The landing legs of our drone come off for transport. Your part stays on the belly and takes the top of the leg's strut.

Datum: the belly's flat seat, with the strut's axis along −z and y outboard. The belly's M4 screws come from inside at (±18, 3) and (±18, −11). The seat ends 9.1 mm outboard of the axis.

The strut is a 20 mm carbon fibre tube whose end stands at z = −8. A 4 mm pin, 24 mm long, crosses it along x at z = −62.8, and must set the leg's direction. A hand-turned collar lifts that pin. It has an M26 × 1.5 female thread from z = −61.8 to −52.8.

In a one-sided landing the ground pushes 91 N straight up at the skid, 292 mm below the seat, and the strut leans 28° from upright. Rain, sand and salt are normal. 10,000 a year.

Landing splays the leg: 91 × sin 28° × 292 mm = 12.5 N m at the seat. The socket tips about the seat's outer edge, 20.1 mm from the inner screws. Less the strut's own push of 80 N at 9.1 mm, each inner screw holds (12,500 − 730)/(2 × 20.1) = 290 N. Four ears, 6 mm thick and tapped M4, take that easily.

I cast it in A380, because tube and ears come out in one shot. The strut's bore and the outer thread are then turned in one chucking. The bore is 20.1 mm across and 56 mm deep, so the long fit carries the bending and the strut butts on a floor. Turning leaves both bare, and bare aluminium against the carbon strut corrodes in salt water, until the leg can seize. So bore, floor and notches get a baked epoxy coat, 0.02 mm thick, after turning. That leaves a bore of 20.06 mm, which still takes the 20 mm strut. The threads are masked, so that collar and screws still turn freely.

The M26 × 1.5 thread leaves 2 mm of wall at the mouth. Two notches, 4.3 mm wide, hold the cross pin and so set the leg's direction. The pin stands 0.8 mm proud of the mouth, so the collar presses on it and not on the rim.

CAD program (build123d, mm):

```python
"""Leg socket. The strut butts on its floor; the notches in its mouth clock the strut's cross pin. The inner screws hold the leg's splay, with 290 N each at 91 N on the skid."""

import math
from build123d import *

DRAFT = 1.0
PITCH = {2.5: 0.45, 3: 0.5, 4: 0.7, 5: 0.8}  # metric coarse
CUT = Mode.SUBTRACT
UP = (0, 0, 1)
DOWN = (0, 0, -1)
LEG_TUBE = 20
BOND = 0.1
LEG_SOCKET_L = 64
LEG_THREAD = 26
LEG_FLANGE = 6
LEG_DEPTH = 56
LEG_BOLTS = [(x, y) for x in (18, -18) for y in (3, -11)]
LEG_MALE = 15
LEG_RELIEF = 3


def lean(depth, draft=DRAFT):
    return depth * math.tan(math.radians(draft))


def outline(points, radius=0, inset=0):
    """A polygon with rounded corners, drawn in by inset."""
    with BuildSketch() as sketch:
        turning = sum(a[0] * b[1] - a[1] * b[0] for a, b in zip(points, [*points[1:], points[0]]))
        Polygon(*(points if turning > 0 else points[::-1]), align=None)
        if inset:
            offset(amount=-inset, kind=Kind.INTERSECTION)
        if radius:
            fillet(sketch.vertices(), radius)
    return sketch.sketch.face()


def rect(x0, x1, y0, y1, radius=0, inset=0):
    return outline([(x0 + inset, y0 + inset), (x1 - inset, y0 + inset), (x1 - inset, y1 - inset), (x0 + inset, y1 - inset)], radius)


def link(a, b, width):
    """A slot's outline between two centres."""
    a, b = Vector(a), Vector(b)
    with BuildSketch() as sketch:
        with Locations((a + b) / 2):
            SlotCenterToCenter((b - a).length, width, rotation=math.degrees(math.atan2(b.Y - a.Y, b.X - a.X)))
    return sketch.sketch.face()


def prism(face, z0, z1, draft=DRAFT, on=Plane.XY):
    """The face extruded from z0 to z1 above a plane, narrowing by the draft."""
    if draft:
        narrow = Face(face.outer_wire().offset_2d(-lean(abs(z1 - z0), draft), kind=Kind.INTERSECTION))
        return skin([(face, z0), (narrow, z1)]).moved(on.location)
    with BuildPart() as feature:
        extrude(face, z1 - z0, dir=UP)
    return feature.solid().moved(on.location * Pos(0, 0, z0))


def spun(profile, on=Plane.XY):
    """A profile of (radius, height) revolved about a plane's normal."""
    with BuildPart() as feature:
        with BuildSketch(Plane.XZ):
            Polygon(*profile, align=None)
        revolve(axis=Axis.Z)
    return feature.solid().moved(on.location)


def skin(sections):
    """Straight faces from each (outline, height) to the next."""
    with BuildPart() as feature:
        loft([face.moved(Pos(0, 0, z)) for face, z in sections], ruled=True)
    return feature.solid()


def tapped(holes):
    """Holes of (mouth, way in, thread, thread's depth, drill's depth); a through hole has both depths alike."""
    cutters = []
    for at, way, d, deep, drilled in holes:
        core = (d - PITCH[d]) / 2
        rest = [(core, deep), (core, drilled), (0, drilled + 0.6 * core)] if drilled > deep else [(0, deep)]
        cutters.append(spun([(0, -0.5), (d / 2, -0.5), (d / 2, deep), *rest], Plane(at, z_dir=way)))
    return cutters


SOCKET_TAPS = [((x, y, 0), DOWN, 4, LEG_FLANGE, LEG_FLANGE) for x, y in LEG_BOLTS]
LEG_PIN_Z = 1.2 - LEG_SOCKET_L  # the pin stands proud of the mouth, so that the collar bears on it alone
SOCKET_NOSE = [(LEG_THREAD / 2 - less, z - LEG_SOCKET_L) for less, z in ((0.95, 0), (0.95, LEG_RELIEF + 1.5), (0, LEG_RELIEF + 2.5), (0, LEG_MALE))]
SOCKET_BORE = [((LEG_TUBE + BOND) / 2 + more, z - LEG_SOCKET_L) for more, z in ((0.5, 0), (0, 0.5), (0, LEG_DEPTH))]  # as turned; 0.02 of baked epoxy on bore, floor and notches then parts the aluminium from the carbon strut
cast = False

r, floor = LEG_TUBE / 2 + BOND / 2, LEG_DEPTH - LEG_SOCKET_L
nose = [(LEG_THREAD / 2 + 0.3, -LEG_SOCKET_L)] if cast else SOCKET_NOSE[::-1]
bore = [(r - 0.7 + lean(LEG_DEPTH, 0.55), -LEG_SOCKET_L), (r - 0.7, floor)] if cast else SOCKET_BORE
with BuildPart() as socket:
    add(spun([(r - 2, 0), (14.4, 0), (13.6, LEG_MALE - LEG_SOCKET_L), *nose, *bore, (r - 1.8, floor)]))
    add([prism(link(Vector(bolt).normalized() * 13.5, bolt, 10), 0, -LEG_FLANGE, 2) for bolt in LEG_BOLTS])
    add(prism(rect(-15, 15, -2.15, 2.15), -LEG_SOCKET_L, LEG_PIN_Z + 2.6), mode=CUT)
    if not cast:
        add(tapped(SOCKET_TAPS), mode=CUT)

result = socket.part
```
